This plate is the worktop of a bench tester and hangs twelve glass vessels in a water bath. Datum is its middle, x right, y rearward. Vessels stand at x ±69, ±207, ±345 and y -168, -28. Each has a collar with a 134 mm flange, a 116 mm skirt and three lugs, 8 mm wide and 126 mm across, that must lock with a 30 degree turn. Six M6 studs, 9 mm long, carry the plate at x ±435.1, y -120, 30, 150. The bath's 848 x 320 mm flange hangs underneath, centred on y -98. A 170 x 160 mm column stands at y 180, and the plate must come off forwards past it. A 220 x 196 mm plastic flange round the column lies on the plate and comes off with it; four M4 screws hold it from below at x ±98, y 120 and 240. A probe with an M6 thread sits at (0, 28), a 20 mm cable bush at (-135, 205). Water, medium and glass weigh 400 N; warm acid splashes the top. Room is 950 x 580 mm; 150 a year.

The plate must span 870 mm between its studs and keep acid out of its threads. I rout it from 15.88 mm aluminium, 920 x 560 mm, and paint it. At its weakest line, through the column's notch and two vessel holes, 146 mm of width remains; 550 N with its own weight gives 60 N m and about 10 MPa. The thickness also lets the studs' M6 threads stay blind, with 2.7 mm left over their core holes. The probe's M6 thread goes right through and lies open to splashes, so the plate alone doesn't keep acid out of it: the probe must go in with silicone sealant on its thread and under its head.

The vessel holes are 116.6 mm, each with three round notches that let the lugs through. Underneath, beside each hole, one 3 mm hole takes a stop pin and one reamed seat takes a ball plunger, which hold the collar after its turn. The column's notch is open to the rear, so the plate slides off forwards. Eighteen blind M4 threads in two rows hold the bath. The top edge is rounded 4 mm for forearms and wiping.

CAD program (CadQuery, mm):

```python
"""Deck; z = 0 on its underside."""

import math
import cadquery as cq

PITCH = {3: 0.5, 4: 0.7, 5: 0.8, 6: 1, 8: 1.25, 12: 1.75, 16: 1.5}
CLEAR = {3: 3.4, 4: 4.5, 5: 5.5, 6: 6.6, 8: 9}
PRESS_SEAT = 4.98
PLUNGER_L = 6


def corners(dx, dy, at=(0, 0)):
    return [(at[0] + i * dx, at[1] + j * dy) for i in (-1, 1) for j in (-1, 1)]


def pair(x, *ys):
    return [(side * x, y) for side in (-1, 1) for y in ys]


def spaced(count, pitch, middle=0):
    return [middle + (k - (count - 1) / 2) * pitch for k in range(count)]


STATION_PITCH, ROW_GAP, MID_Y = 138, 140, -98
STATION_X, ROW_Y = spaced(6, STATION_PITCH), spaced(2, ROW_GAP, MID_Y)
STATIONS = [(x, y) for y in ROW_Y for x in STATION_X]
DECK_W = 920
DECK_D = 560
DECK_R = 33
DECK_T = 15.88
DECK_EDGE = 4
SHELL_W = 914
SHELL_T = 6
BAR = 31.75
POST_STUD = 9
BAR_X = SHELL_W / 2 - SHELL_T - BAR / 2
POST_Y = (-120, 30, 150)
POSTS = pair(BAR_X, *POST_Y)
BATH_SCREWS = [(x, MID_Y + y) for x in spaced(9, 90) for y in (-152, 152)]
SKIRT_D = 116
LUG_D = 126
LUG_W = 8
LOCK_TURN = 30
LOCK_PIN_D, LOCK_PIN_SUNK, DETENT_R = 3, 8, 62  # under the deck a pin stops one lug, and a sprung ball drops into the groove of the next
LOCK_PINS = [(x + (LUG_W + LOCK_PIN_D) / 2, y + (LUG_D - LOCK_PIN_D) / 2) for x, y in STATIONS]
DETENTS = [(x + DETENT_R * math.cos(math.radians(30)), y - DETENT_R / 2) for x, y in STATIONS]
BATH_PROBE_AT, GROMMET_AT, GROMMET_D = (0, 28), (-135, 205), 20
COLUMN_Y = 180
SLEEVE_W = 170
SLEEVE_D = 160
SLEEVE_R = 10
FLANGE_SCREWS = corners(98, 60, (0, COLUMN_Y))


def drill(body, points, d, depth):
    """Holes of the given depth, up from the underside."""
    return body.cut(cq.Workplane("XY").pushPoints(points).circle(d / 2).extrude(depth))


def tap(body, points, d, depth):
    """Blind thread, with its core hole three pitches deeper."""
    body = drill(body, points, d, depth)
    return drill(body, points, d - PITCH[d], depth + 3 * PITCH[d])


def column_notch():
    """Open to the rear, so that the plate, with the bath under it, comes off forward past the column."""
    y0, y1 = COLUMN_Y - (SLEEVE_D + 1) / 2, DECK_D / 2 + SLEEVE_R
    return (
        cq.Workplane("XY")
        .center(0, (y0 + y1) / 2)
        .rect(SLEEVE_W + 1, y1 - y0)
        .extrude(DECK_T)
        .edges("|Z and <Y")
        .fillet(SLEEVE_R)
    )


def station_openings():
    lug_r = LUG_D / 2 - 8.5
    turns = [math.radians(90 + LOCK_TURN + 120 * k) for k in range(3)]
    notches = [(x + lug_r * math.cos(a), y + lug_r * math.sin(a)) for x, y in STATIONS for a in turns]
    outline = (
        cq.Sketch()
        .push(STATIONS)
        .circle(SKIRT_D / 2 + 0.3)
        .reset()
        .push(notches)  # notches for the collar's lugs
        .circle(10)
        .reset()
        .clean()
    )
    return cq.Workplane("XY").placeSketch(outline).extrude(DECK_T)


deck = (
    cq.Workplane("XY")
    .rect(DECK_W, DECK_D)
    .extrude(DECK_T)
    .edges("|Z")
    .fillet(DECK_R)
    .faces(">Z")
    .edges()
    .fillet(DECK_EDGE)
    .cut(station_openings())
    .cut(column_notch())
)
deck = drill(deck, [GROMMET_AT], GROMMET_D, DECK_T)
deck = drill(deck, [BATH_PROBE_AT], 6, DECK_T)
deck = drill(deck, FLANGE_SCREWS, CLEAR[4], DECK_T)
deck = tap(deck, POSTS, 6, POST_STUD + 1.2)
deck = tap(deck, BATH_SCREWS, 4, 8.5)
deck = drill(deck, LOCK_PINS, LOCK_PIN_D, LOCK_PIN_SUNK)
deck = drill(deck, DETENTS, PRESS_SEAT, PLUNGER_L + 1)

result = deck
```
